In a pool cleaner's flooded gearbox, this middle member of a three-stage reduction turns freely on a fixed 8 mm pin between two walls 25.1 mm apart. Measured from the first wall, it is driven by a 20-tooth pinion with teeth from 8 to 16 mm, and drives a 43-tooth gear with teeth from 17 to 24 mm. Both are module 1, and both lie 31.5 mm from its axis, on opposite sides. The driving pinion's own large gear, of 22.5 mm tip radius, turns from 1 to 8 mm and must be cleared. It runs at about 330 rpm; a stall puts 45 N on the output mesh. Gritty water is the only lubricant, and assembly allows no shims. 20,000 a year.

The centre distances leave no choice of teeth: 43 on the driven side and 20 on the driving side. I mould both in one piece of acetal, so no key has to carry torque between them. The large wheel is 7 mm wide and the pinion 8 mm. In a stall the pinion's teeth see 45 / (7 × 1 × 0.32) = 20 MPa over the shared width. Plain hubs run on from both ends until the piece is 24.5 mm long, which leaves 0.3 mm to each wall, so the gear places itself without spacers. The hub is 12 mm across where the neighbour's large gear passes, and clears it by 3 mm. A recess leaves a 2.6 mm web in the large wheel, for even cooling. Two core pins meet in the bore, whose narrowest place is 8.15 mm. The teeth have rounded roots and wide backlash for grit.

The model, in CadQuery:

```python
"""Second gear. z = 0 is the large wheel's recessed face, 9 mm from the first wall, and z points to the second wall; DRIVE_PLANES and DRIVE_ROOM are measured from the robot's middle."""

import math
import cadquery as cq

DRAFT = math.tan(math.radians(1.0))
SLIGHT = math.tan(math.radians(0.6))  # draft of ribs, bores and long walls
FACE = 8
END_PLAY = 0.3
SMALL_M, SMALL_TEETH, LARGE_TEETH, GEAR_FACE = 1, 20, 43, 7
SHAFT_D = 8
DRIVE_PLANES = (80, 88, 96)
DRIVE_ROOM = (79, 104.1)


def polar(radius, degrees):
    return radius * math.cos(math.radians(degrees)), radius * math.sin(math.radians(degrees))


def turned(points):
    """A profile (r, z), revolved about z."""
    return cq.Workplane("XZ").polyline(points).close().revolve(360, (0, 0, 0), (0, 1, 0))


def spur(module, teeth, start, end):
    """Involute teeth, 20 degrees, with fully rounded roots and backlash for grit; the first points along x."""
    pitch = module * teeth / 2
    base, tip, foot, root = pitch * math.cos(math.radians(20)), pitch + module, pitch - 0.9 * module, pitch - 1.3 * module
    flank = max(foot, base)
    middle = (2 * flank + tip) / 3

    def involute(r):
        return math.tan(math.acos(base / r)) - math.acos(base / r)

    def spot(r, side, k):
        half = math.degrees((math.pi / 2 - 0.15) / teeth + involute(pitch) - involute(max(r, base)))
        return polar(r, 360 * k / teeth + side * half)

    line = cq.Workplane("XY", origin=(0, 0, start)).moveTo(*spot(flank, -1, 0))
    for k in range(teeth):
        line = (
            line.threePointArc(spot(middle, -1, k), spot(tip, -1, k))
            .lineTo(*spot(tip, 1, k))
            .threePointArc(spot(middle, 1, k), spot(flank, 1, k))
        )
        if flank > foot:
            line = line.lineTo(*spot(foot, 1, k))
        line = line.threePointArc(polar(root, 360 * (k + 0.5) / teeth), spot(foot, -1, k + 1))
        if flank > foot:
            line = line.lineTo(*spot(flank, -1, k + 1))
    return line.close().extrude(end - start)


def ring(inner, outer, start, end, draft=0.0):
    """A tube between two radii, whose wall thins by draft toward its end."""
    lean = draft * abs(end - start)
    return turned([(inner, start), (outer, start), (outer - lean, end), (inner + lean, end)])


def bore(d, start, middle, end):
    """A bore that two core pins form, narrowest where they meet."""
    return turned([(0, start - 1), (d / 2 + (middle - start + 1) * SLIGHT, start - 1), (d / 2, middle), (d / 2 + (end - middle + 1) * SLIGHT, end + 1), (0, end + 1)])


def large_wheel(teeth, face):
    """A ring of teeth on a web that is flush with the face z = face."""
    return spur(SMALL_M, teeth, 0, face).cut(ring(6.4, SMALL_M * teeth / 2 - 3.6, -1, face - 2.6, draft=DRAFT))


def hub(d, start, low, high, end):
    """A round hub of diameter d from low to high, which narrows toward both ends."""
    return turned([
        (0, start),
        (d / 2 - SLIGHT * (low - start), start),
        (d / 2, low),
        (d / 2, high),
        (d / 2 - SLIGHT * (end - high), end),
        (0, end),
    ])


plane = DRIVE_PLANES[1]

start, end = DRIVE_ROOM[0] + END_PLAY - plane, DRIVE_ROOM[1] - END_PLAY - plane
result = (
    large_wheel(LARGE_TEETH, GEAR_FACE)
    .union(spur(SMALL_M, SMALL_TEETH, GEAR_FACE, GEAR_FACE + FACE))
    .union(hub(12, start, 0, GEAR_FACE + FACE, end))
    .cut(bore(SHAFT_D + 0.15, start, GEAR_FACE, end))
)
```
